Four supports keep a drone's plastic fuel tank from shifting sideways, one beside each of its lengthwise edges. Each spans 279 mm between two bulkheads and takes about 240 N when the craft jolts, through two sponge pads 60 mm long at 88 mm either side of mid-span. Heights are from the bay's mid-height and widths from its centre plane: the padded face must stand at 173 mm, the pads are centred at a height of 160.5, and each bulkhead has M4 threads at a height of 180, 186 and 200 mm out. The body's flank is at 238 mm. One design should fit all four edges of both tanks, 160 a year.

The push comes sideways, so the rail needs its depth in that direction. A folded strip gives this with very little metal: a web behind the pads and a 25 mm flange that points away from the tank.

I cut it from 1.2 mm 5052 and fold it at 2 mm radius. A tab at each end lies flat on the bulkhead and takes two M4 screws, which stop it from turning.

The web is 37 mm high at the ends, to reach the screw line, and drops to 20 mm along the middle, where it only has to back the 14 mm pads.

Each pad passes on 120 N at 51.5 mm from the support, so the moment is 6.2 N m. The section modulus about the vertical axis is about 194 mm³, but an angle pushed along one leg also bends up or down, which leaves about 142 mm³. The bending stress is 44 MPa.

The rail is the same on both sides of mid-span. Turned over or end for end, it fits every edge.

The model, in CadQuery:

```python
"""Tank rail. Spans the bay beside one of the tank's four edges along x, and takes its side load to both bulkheads."""

import math
import cadquery as cq

SKIN_BEND = 2
INNER_X = 151
OUTER_X = 440
BULK_T = 10
PAD_T = 8
TANK_BAY = OUTER_X - INNER_X - BULK_T
TANK_W = 330
RAIL_T = 1.2
RAIL_Y = TANK_W / 2 + PAD_T
RAIL_Z = (150, 187)
RAIL_FLANGE = 25
RAIL_SCREW_Y = (186, 200)
RAIL_SCREW_Z = 180
CLEAR = {3: 3.4, 4: 4.5, 5: 5.5, 6: 6.6, 8: 9, 10: 11}


def bend_section(plane, origin):
    """Quarter ring of a bend about origin, on the low side of both local axes."""
    inner, outer, c = SKIN_BEND, SKIN_BEND + RAIL_T, math.sqrt(0.5)
    return (
        cq.Workplane(plane, origin=origin)
        .moveTo(0, -outer)
        .threePointArc((-outer * c, -outer * c), (-outer, 0))
        .lineTo(-inner, 0)
        .threePointArc((-inner * c, -inner * c), (0, -inner))
        .close()
    )


x, y, (low, high), gap = TANK_BAY / 2, RAIL_Y, RAIL_Z, 2 * (RAIL_T + SKIN_BEND)
back = RAIL_T + SKIN_BEND  # from a sharp corner to where the flat sheet starts
tab = RAIL_SCREW_Y[1] + 7
tab_low = RAIL_SCREW_Z - 8
tab_foot = low + gap + (tab_low - low - gap) * back / (tab - y)  # the tab's sloping edge, where it meets the bend

# Web, with its middle cut low
half = [(x - back, low + back), (x - back, high), (x - 15, high), (x - 45, low + 20)]
web = (
    cq.Workplane("XZ", origin=(0, y, 0))
    .polyline(half + [(-u, v) for u, v in half[::-1]])
    .close()
    .extrude(-RAIL_T)
    .edges("|Y")
    .filter(lambda e: abs(e.Center().x) < x - 10)
    .fillet(5)
)

# Flange along the bottom, and its bend
flange = (
    cq.Workplane("XY", origin=(0, y + back, low))
    .rect(2 * (x - gap), 2 * (RAIL_FLANGE - back))
    .extrude(RAIL_T)
    .intersect(
        cq.Workplane("XY", origin=(0, y + back, low))
        .box(2 * x, RAIL_FLANGE, RAIL_T, centered=(True, False, False))
    )
    .edges("|Z")
    .edges(">Y")
    .fillet(3)
    .union(bend_section("YZ", (0, y + back, low + back)).extrude(x - gap, both=True))
)

# Screw tab at each end, and its bend
tabs = (
    cq.Workplane("YZ", origin=(-x, 0, 0))
    .polyline([(y + back, tab_foot), (y + back, high), (tab, high), (tab, tab_low)])
    .close()
    .extrude(RAIL_T)
    .edges("|X")
    .edges(">Y")
    .fillet(3)
    .cut(
        cq.Workplane("YZ", origin=(-x, 0, 0))
        .pushPoints([(v, RAIL_SCREW_Z) for v in RAIL_SCREW_Y])
        .circle(CLEAR[4] / 2)
        .extrude(RAIL_T)
    )
    .union(bend_section("XY", (back - x, y + back, tab_foot)).extrude(high - tab_foot))
)

result = web.union(flange).union(tabs).union(tabs.mirror("YZ"))
```
